A drone's spray boom comes in two halves, and this piece joins them end to end on one axis. Measured from its middle, the washer under each half's 22 mm collar bears 42.5 mm out, and from there an M12 stud reaches 19.5 mm inward. In a 3 g landing the joint bends with about 3 N·m; it hangs in the spray, and 200 are needed a year.

The job is a stiff link with a thread in each end, so a solid bar of 6061, faced and tapped from both ends on a lathe, is the simplest form. Anodising protects it from the spray.

The two washer faces make it 85 mm long. It is 22 mm across, the same as the collars, so the boom keeps one line. A 1 mm chamfer breaks each end.

Each M12 thread is 23 mm deep, 3.5 mm more than the stud needs, so the washer always closes before the stud reaches the end of the thread. The drill goes three pitches further, to 28.25 mm, to give the tap room. That leaves 28.5 mm of solid metal in the middle.

At the threaded section the modulus is 953 mm³, so 3 N·m gives about 3 MPa. Strength does not decide the diameter here; the collars do.

The model, in FreeCAD:

```python
"""Boom coupling."""

import FreeCAD as App
import Part
from FreeCAD import Vector

PITCH = {3: 0.5, 4: 0.7, 5: 0.8, 10: 1.0, 12: 1.75}
COUPLING_D = 22
COUPLING_HALF = 42.5
STUB_D = 12


def turned(corners):
    """Revolves a half section of (radius, z) about Z."""
    points = [Vector(r, 0, z) for r, z in corners]
    face = Part.Face(Part.makePolygon(points + points[:1]))
    return face.revolve(Vector(0, 0, 0), Vector(0, 0, 1), 360)


def rod(point, way, diameter, length):
    return Part.makeCylinder(diameter / 2, length, Vector(*point), Vector(*way))


def tapped(shape, point, way, size, depth):
    """A blind thread, drilled three pitches deeper."""
    shape = shape.cut(rod(point, way, size, depth))
    return shape.cut(rod(point, way, size - PITCH[size], depth + 3 * PITCH[size]))


COUPLING_TAP = 23
COUPLING_SECTION = [
    (0, -COUPLING_HALF),
    (COUPLING_D / 2 - 1, -COUPLING_HALF),
    (COUPLING_D / 2, 1 - COUPLING_HALF),
    (COUPLING_D / 2, COUPLING_HALF - 1),
    (COUPLING_D / 2 - 1, COUPLING_HALF),
    (0, COUPLING_HALF),
]

part = turned(COUPLING_SECTION)
for side in (-1, 1):
    part = tapped(part, (0, 0, side * COUPLING_HALF), (0, 0, -side), STUB_D, COUPLING_TAP)

result = part
Part.show(result)
```
